In the first joint of a robot arm an 18 mm cable harness climbs through the middle of a hollow gear and reducer, both with a 44 mm bore, and twists as the joint turns. A fixed tube must keep it off them. The datum is the underside of the fixed aluminium gear case, whose floor there is 12 mm thick and has a 42 mm bore open to below. Grease fills the room above that floor. A shaft seal, 40 x 62 x 7, sits in the turning link between 99.5 and 106.5 mm up and has to run on the tube; the link is lowered over it during assembly. The link's own floor ends 119 mm up. The joint turns at up to 25 rpm, back and forth, two shifts a day. 150 a year.

This is a cable guard and a seal's running surface in one. Rubbing at π · 0.04 · 25/60 = 0.05 m/s is slow, but dust and years of reversals would wear a soft surface, so the sleeve is turned from C45 tube, hardened, and ground to 40 mm.

The ground length runs past the seal to 109 mm. Above it the outside tapers to 37 mm over 4 mm, so that the seal's lip slides on without being cut. The top, at 113 mm, stays 6 mm below the link's floor.

The foot is 0.08 mm larger than the case's 42 mm bore and is pressed in over 11 mm, which holds it and closes the grease room. A rim 48 mm across and 3 mm thick stops it at the right depth. The 35 mm bore leaves a 2.5 mm wall and lets the harness twist freely. Both mouths are chamfered for the cable's sake.

CAD program (FreeCAD, mm):

```python
"""Cable sleeve."""

import FreeCAD as App
import Part
from FreeCAD import Vector


def turned(profile):
    """Revolves (diameter, height) points about the Z axis."""
    points = [Vector(d / 2, 0, z) for d, z in profile]
    half = Part.Face(Part.makePolygon(points + points[:1]))
    return half.revolve(Vector(0, 0, 0), Vector(0, 0, 1), 360)


SLEEVE_D, SLEEVE_BORE, SLEEVE_L, SLEEVE_RIM, SLEEVE_PRESS = 42, 35, 116, (48, 3), 0.08
A1_SEAL = (40, 62, 7)

(rim, t), d = SLEEVE_RIM, A1_SEAL[0]
end = SLEEVE_L - t
sleeve = turned([(SLEEVE_BORE + 2, -t), (rim, -t), (rim, 0), (SLEEVE_D + SLEEVE_PRESS, 0), (SLEEVE_D + SLEEVE_PRESS, 11), (d, 13), (d, end - 4), (d - 3, end),
                 (SLEEVE_BORE + 1, end), (SLEEVE_BORE, end - 0.5), (SLEEVE_BORE, 1 - t)])

result = sleeve
Part.show(result)
```
